Where a horizontal bracket leaves an upright post sleeve, the corner underneath needs stiffening.

- Datum: the corner between the sleeve's flat face and the underside of the bracket's 12 mm plate, 30 mm from the post's axis.
- The sleeve is 60 mm wide and reaches 134 mm down from the datum.
- A conveyor arm hangs at the bracket's far end, 470 mm from the post's axis. It bends the corner downward with 300 N m at rest and 660 N m in bumps.
- The arm swings past underneath: stay within 200 mm of the post's axis.
- A bolt passes through the sleeve's other two faces and must stay free for a spanner.
- It hangs near head height, outdoors.
- Quantity: 80 a year.

One upright plate in the middle of the corner puts steel where the bending is, and leaves the sleeve's side faces free for the bolt.

I make it 125 mm deep, which ends 9 mm above the sleeve's lower edge and leaves room for the weld. Even if it carried the moment alone, a 6 mm plate of that depth would see 300,000 / (6 x 125² / 6) = 19 MPa, and 42 MPa in a bump. Mild steel is enough.

It runs 150 mm out under the plate, to 180 mm from the post's axis, clear of the swinging arm. The outer lower corner is cut back and rounded twice with 40 mm, so the section shrinks toward the tip and no sharp corner hangs near people's heads. It doesn't fade out: a straight edge 51 mm high is left at the tip. That step does little harm, as the arm's weight presses the underside of the bracket together there and doesn't pull at the weld's end.

The blank is flat with two straight edges for welding. The laser cuts it complete, and it fits either hand.

The model, in FreeCAD:

```python
"""Jib gusset, drawn lying flat: the origin is the datum corner, x runs out under the bracket's plate, and y is up."""

import FreeCAD as App
import Part
from FreeCAD import Vector

JIB_GUSSET = (150, 125)
JIB_GUSSET_T = 6

length, depth = JIB_GUSSET
rounded = [Vector(length - 40, -depth, 0), Vector(length, -depth / 2, 0)]
corners = [Vector(0, 0, 0), Vector(0, -depth, 0), *rounded, Vector(length, 0, 0)]
gusset = Part.Face(Part.makePolygon(corners + corners[:1])).extrude(Vector(0, 0, JIB_GUSSET_T))

# the upright edges at the two rounded corners
middle = Vector(0, 0, JIB_GUSSET_T / 2)
edges = [e for e in gusset.Edges if any(e.CenterOfMass.distanceToPoint(c + middle) < 0.01 for c in rounded)]
gusset = gusset.makeFillet(40, edges)

result = gusset
Part.show(result)
```
